The owner of a robotic mower sets the cutting height with a knob. This part turns round the cutter motor's cup and raises it.

Axis: the cup's. z = 0: the floor on which the part stands.

- Cup: within radius 38. Three riders, 120 degrees apart and 3.2 wide with round feet, reach to radius 42.7. Their feet must stand at z 19.6 to 49.6 in seven positions 5 apart, and stay there when the knob is let go. The cup is put in from above.
- Housing: bore of 45.8 radius at z 0, widening upward, top at z 54.6; inside it a centring ring of 38.7 radius up to z 4.6.
- Drive: idler with 38 teeth, module 2, 95 from the axis, z 55.6 to 62.1. The whole range is 108 degrees of this part.
- Fixed stops from z 62.9.
- Load: 12.5 N; hand-turned, dry.
- 10,000 a year.

Riders have to slide on it without grease, so I mould it in acetal, gear and ramps in one piece.

A centre distance of 95 mm with 38 teeth of module 2 leaves 57 teeth here. They sit above the housing's rim.

Three ramps of 108 degrees fit side by side in 360. Each rises 30 mm and has seven notches, 18 degrees apart. Behind each notch stands a crest 1.1 mm high, which the load must climb before the setting can slip. The slope is about 29 degrees; with friction, 12.5 N × tan 39° × 41 mm gives about 0.4 N m on the ramps. The foot rubs on the floor under the same load, and 12.5 N × tan 10° × 40 mm adds about 0.1 N m, so turning the cam takes at least 0.5 N m.

The sleeve's bore is 39 mm in radius below the ramps and 43 above, so the wall itself steps out to form a 4 mm ledge. Outside, the wall is relieved under the ledge and stays about 2.5 mm thick. Everything opens up or down, so the mould needs no slides, and the cup drops in from above.

The part in CadQuery (millimetres):

```python
"""Height cam. A sleeve that turns round the cup; its wall steps out along three notched ramps.

The program's z = 0 lies 123.4 below the floor on which the part stands.
"""

import math
import cadquery as cq

WALL = 3
FLOOR_Z = 115
LIFT = 15
GASKET_GAP = 2.4
RIDERS = 90
RIDER_Z = 158
DRUM_Z = FLOOR_Z + WALL + GASKET_GAP
CAM_Z, RAMP_R, CAM_WALL, CAM_DRAFT, TICKS, NOTCH_ANGLE, NOTCH = DRUM_Z + WALL, (39, 43), 2.5, 0.7, 7, 18, (2.7, 1.1)  # NOTCH: degrees and height from a notch to the crest behind it
MODULE = 2
CAM_TEETH = 57
GEAR_Z = (179, 185.5)
CAM_TURN = NOTCH_ANGLE * (TICKS - 1) / 2


def tan(degrees):
    return math.tan(math.radians(degrees))


def polar(r, degrees):
    return r * math.cos(math.radians(degrees)), r * math.sin(math.radians(degrees))


def cam_cone(r):
    """A drafted round of radius r at the cam's foot."""
    height = GEAR_Z[1] - CAM_Z
    return cq.Workplane(obj=cq.Solid.makeCone(r, r + height * tan(CAM_DRAFT), height, cq.Vector(0, 0, CAM_Z), cq.Vector(0, 0, 1)))


def ramp_line():
    """A ramp as (angle, z), from its low end up: a notch for each tick, in which a rider's round foot sits."""
    (back, crest), low, rise = NOTCH, RIDER_Z - LIFT - 0.27, 2 * LIFT / (TICKS - 1)
    line = [(CAM_TURN - k * NOTCH_ANGLE + a, low + k * rise + z) for k in range(TICKS) for a, z in ((back, crest), (0, 0))]
    return [(CAM_TURN + 1.4 * back, low + 1.4 * crest), *line[1:], (-CAM_TURN - 1.4 * back, low + 2 * LIFT + 1.4 * crest)]


def ramp_side(line, end):
    """All between a ramp's line and the height end, with draft on both end walls."""
    r0, r1 = RAMP_R[0] - 5, RAMP_R[1] + 8
    sections = []
    for k, (angle, z) in enumerate(line):
        lean = abs(end - z) * tan(0.7) * ((k == 0) - (k == len(line) - 1))
        points = [cq.Vector(*p) for p in ((r0, 0, z), (r1, 0, z), (r1, lean, end), (r0, lean, end))]
        sections.append(cq.Wire.makePolygon(points, close=True).rotate(cq.Vector(0, 0, 0), cq.Vector(0, 0, 1), angle))
    return cq.Workplane(obj=cq.Solid.makeLoft(sections, True))


def gear(teeth, z, height):
    """Involute teeth of 20 degrees, with 0.25 of backlash on each gear."""
    pitch = MODULE * teeth / 2
    base, root, tip = pitch * math.cos(math.radians(20)), pitch - 1.3 * MODULE, pitch + MODULE
    middle = (root + tip) / 2

    def involute(r):
        return math.sqrt(r * r / base ** 2 - 1) - math.acos(base / r)

    def half(r):
        return math.degrees((MODULE * math.pi / 2 - 0.25) / (2 * pitch) + involute(pitch) - involute(r))

    outline = cq.Workplane("XY", origin=(0, 0, z)).moveTo(*polar(root, -half(root)))
    for k in range(teeth):
        a = 360 * k / teeth
        if k > 0:
            outline = outline.lineTo(*polar(root, a - half(root)))
        outline = (
            outline
            .threePointArc(polar(middle, a - half(middle)), polar(tip, a - half(tip)))
            .lineTo(*polar(tip, a + half(tip)))
            .threePointArc(polar(middle, a + half(middle)), polar(root, a + half(root)))
        )
    return outline.close().extrude(height)


(z0, z1), line, outside = GEAR_Z, ramp_line(), RAMP_R[1] + CAM_WALL
under_line = [(angle, z - WALL) for angle, z in ((line[0][0] + 6, line[1][1]), *line[1:-1], (line[-1][0] - 0.4, line[-2][1]))]

groove = (
    cq.Workplane("XZ")
    .polyline([
        (outside + 0.9, z0 + CAM_WALL),
        (MODULE * (CAM_TEETH / 2 - 2.5), z0 + CAM_WALL),
        (MODULE * (CAM_TEETH / 2 - 2.45), z1),
        (outside + 0.8, z1),
    ])
    .close()
    .revolve(360, (0, 0, 0), (0, 1, 0))
)
over = ramp_side(line, z1 + 1).intersect(cam_cone(RAMP_R[1]))
under = ramp_side(under_line, CAM_Z).cut(cam_cone(RAMP_R[0] + CAM_WALL))

cam = cam_cone(outside).union(gear(CAM_TEETH, z0, z1 - z0)).cut(groove)
for k in range(3):
    for side in (over, under):
        cam = cam.cut(side.rotate((0, 0, 0), (0, 0, 1), RIDERS + 120 * k))
cam = cam.cut(cam_cone(RAMP_R[0]))

result = cam
```
